Inside the robot's head, a small frame on the drive housing must hold a circuit board and the camera's carrier, and lead the camera's and lamps' 2 W back into the housing. The identical piece in the tail holds the end cap; there a tow stud, which bears a 110 N pull, replaces its M4 screw.

Datum: joint axis; z up, module along −y.
- Housing face at y −39.7: M4 at x 4, z −9.7; 2 mm dowels at x −0.3 and 8.3. Beyond x 13, below z −5.5, the housing steps back to y −42.6, and a plate at x 17.6 to 20.6 reaches −43.0.
- Board: back face at y −45, M2 screws at x 2.1, z −3.5 and x 14.5, z 10.9. Its lower edge is at z −6, and rises at 45° from x 13.1 to z −4 beyond x 15.1.
- Carrier or cap post: face at y −60, M2 screw at x 17.5, z −6.5. The carrier's lower edge is at z −12.3.
- Motor: x −18.5 to −6.5. Its mounting plate, at y −41.7 to −39.7, reaches x −2.7.
- Spring drum above the housing: 17.8 mm across, x −7.8 to 12, its axis at y −33.7, z 4.1.
- Skin: floor at z −14, clear back to y −62.7.

Twenty a year.

Heat and stiffness both want one solid piece of aluminium, so it is milled from 6061-T6.

A foot, 6.3 mm thick, takes the M4 and both dowels. From it a 14 mm arm runs out to the carrier. Its section is about 77 mm², so 2 W raise it by only 2 × 0.014/(167 × 77 × 10⁻⁶) = 2.2 K from end to end. It lies beside the foot, though, and joins it by a neck 2.8 mm thick and 7.5 mm high, or 21 mm². From the arm's middle that is another 5 mm, and adds up to 2 × 0.005/(167 × 21 × 10⁻⁶) = 2.9 K. That makes 5 K in all, which is still little. A lip under the arm's end, 2 mm long, supports the carrier's lower edge and adds contact.

A thin web climbs from the foot to the board's two screws. Pads stand 0.4 mm proud there, so the board touches only around its screws and along one narrow strip. Behind the web's lower corner a recess is cut back to y −43.2, which leaves 0.2 mm to the plate and 0.6 mm to the housing's step.

The arm's upper inner corner is bevelled. All of it stays 0.2 mm above the skin's floor, so the skin can slide over it.

The model, in CadQuery:

```python
"""End frame. Its web carries the circuit board, and its arm the camera's carrier, whose heat it leads to the drive housing, or in the tail the end cap."""

import cadquery as cq

HALF_H = 16
WALL = 2
BAY_H = HALF_H - WALL
WINDOW_SIZE = (52.6, 28.2, 6.2)
LEDGE = 2
MOUTH_SIZE = (WINDOW_SIZE[0] - 2 * LEDGE, WINDOW_SIZE[1] - 2 * LEDGE + 0.8, 5)
DOWEL_D = 2
TIGHT = 0.02
BAR_SCREW_Z = -9.7
FOOT_SCREW, FOOT_DOWELS = (4, BAR_SCREW_Z), [(-0.3, BAR_SCREW_Z), (8.3, BAR_SCREW_Z)]  # an M4 and two dowels hold the frame on the drive housing
BAR_Y = (-39.7, -24.5)
BAR_Z = (-BAY_H, -5.5)
DECK_X = 10.5
FOOT_X = (-2.5, DECK_X)
FOOT_Y = -46
FOOT_Z = 0.2 - BAY_H
NODE_HOLES = [(-6.2, -7.2), (6.2, 7.2)]
NODE_POST_D = 4.4
NODE_IN_END = (8.3, -45, 3.7)
CARRIER_Y = (-62.5, -60)
CARRIER_SCREW = (17.5, -6.5)
END_WEB_Y, END_BASE_Y, END_BASE_TOP, END_LIP_Y = (-44.6, -41.5), -43.2, -6.3, -62  # the end frame
END_ARM_X, END_ARM_KNEE, END_ARM_TOP = (10.3, CARRIER_SCREW[0] + 2.2), CARRIER_SCREW[0] - 2.2, CARRIER_SCREW[1] + 2.2
THREAD_PITCH = {1.6: 0.35, 2: 0.4, 2.5: 0.45, 4: 0.7, 10: 0.75}  # ISO metric coarse; M10 is fine


def slab(span, *corners):
    """Extrudes an outline through corners (x, z) or (x, z, radius) over a span of y."""
    body = (
        cq.Workplane("XZ", origin=(0, span[0], 0))
        .polyline([c[:2] for c in corners])
        .close()
        .extrude(span[0] - span[1])
    )
    for x, z, radius in (c for c in corners if len(c) == 3):
        corner = cq.selectors.NearestToPointSelector((x, sum(span) / 2, z))
        body = body.edges(corner).fillet(radius)
    return body


def panel(span, xs, zs):
    """A rectangular slab between two values of each axis."""
    return slab(span, (xs[0], zs[0]), (xs[1], zs[0]), (xs[1], zs[1]), (xs[0], zs[1]))


def spin(points, at, along):
    """Revolves corners (radius, depth) about y, with the depth running along +y (1) or -y (-1)."""
    return (
        cq.Workplane("XY")
        .polyline([(radius, along * depth) for radius, depth in points])
        .close()
        .revolve(360, (0, 0, 0), (0, 1, 0))
        .translate(at)
    )


def hole(at, along, d, depth, sink=0):
    """A drilled or reamed hole, with a 90 degree countersink of that diameter."""
    r, mouth = d / 2, sink / 2
    wall = [(mouth, 0), (r, mouth - r)] if mouth else [(r, 0)]
    return spin([(0, 0), *wall, (r, depth), (0, depth + 0.6 * r)], at, along)


def seat(at, along, d, depth, lead_in=0.3):
    """A reamed hole with a chamfer at its mouth."""
    return hole(at, along, d, depth, round(d + 2 * lead_in, 1))


def tapped(at, along, size, length):
    """A tapped hole: full thread over length, and the core drilled on beyond it."""
    r = round(size - THREAD_PITCH[size], 2) / 2
    depth = length + 3 * THREAD_PITCH[size]
    return spin([(0, 0), (size / 2, 0), (size / 2, length), (r, length), (r, depth), (0, depth + 0.6 * r)], at, along)


def dowel_hole(at, along, depth):
    """Slides over a dowel."""
    return seat(at, along, DOWEL_D + TIGHT, depth, 0.2)


FOOT_HOLES = [hole((FOOT_SCREW[0], BAR_Y[0], FOOT_SCREW[1]), -1, 4.3, 6.5)] + [dowel_hole((x, BAR_Y[0], z), -1, 4) for x, z in FOOT_DOWELS]
END_POSTS = [(NODE_IN_END[0] + u, NODE_IN_END[2] + v) for u, v in NODE_HOLES]
END_POST_HOLES = [tapped((x, END_WEB_Y[1], z), -1, 2, 4.4) for x, z in END_POSTS]
END_ARM_HOLES = [tapped((CARRIER_SCREW[0], CARRIER_Y[1], CARRIER_SCREW[1]), 1, 2, 4.6)]

(low_x, low_z), (high_x, high_z), r, pad = *END_POSTS, NODE_POST_D / 2, NODE_POST_D / 2 - 0.2
(left, right), knee, top, over_heel = END_ARM_X, END_ARM_KNEE, END_ARM_TOP, BAR_Z[1] + 0.3

web = slab(
    END_WEB_Y,
    (FOOT_X[0], FOOT_Z),
    (right, FOOT_Z),
    (right, top),
    (high_x + r, top, 2.1),
    (high_x + r, high_z + r, 2.1),
    (high_x - r, high_z + r, 2.1),
    (high_x - r, low_z + r, 2.1),
    (low_x - r, low_z + r, 1),
    (FOOT_X[0], END_BASE_TOP),
)
heel_room = slab(
    (END_BASE_Y, END_WEB_Y[1]),
    (FOOT_X[1], FOOT_Z),
    (right, FOOT_Z),
    (right, 0),
    (high_x + r, 0),
    (high_x + r, over_heel),
    (FOOT_X[1], over_heel, 2.1),
)
foot = panel((END_WEB_Y[1], BAR_Y[0]), FOOT_X, (FOOT_Z, END_BASE_TOP))
base = slab(
    (FOOT_Y, END_WEB_Y[0]),
    (FOOT_X[0], FOOT_Z),
    (right, FOOT_Z),
    (right, top),
    (knee, top),
    (knee + END_BASE_TOP - top, END_BASE_TOP, 2.1),
    (FOOT_X[0], END_BASE_TOP),
)
arm = slab(
    (CARRIER_Y[1], FOOT_Y),
    (left, FOOT_Z),
    (right, FOOT_Z),
    (right, top),
    (knee, top),
    (left, top + left - knee),
)
lip = panel((END_LIP_Y, CARRIER_Y[1]), END_ARM_X, (FOOT_Z, 0.15 - MOUTH_SIZE[1] / 2))  # the carrier's lower edge stands on this lip
pads = (
    cq.Workplane("XZ", origin=(0, NODE_IN_END[1], 0))
    .pushPoints(END_POSTS)
    .circle(pad)
    .extrude(NODE_IN_END[1] - END_WEB_Y[0])
)
pad_root = panel((NODE_IN_END[1], END_WEB_Y[0]), (low_x - pad, low_x + pad), (END_BASE_TOP, low_z))

frame = web.cut(heel_room).union(foot).union(base).union(arm).union(lip).union(pad_root).union(pads)
for tool in FOOT_HOLES + END_POST_HOLES + END_ARM_HOLES:
    frame = frame.cut(tool)

result = frame
```
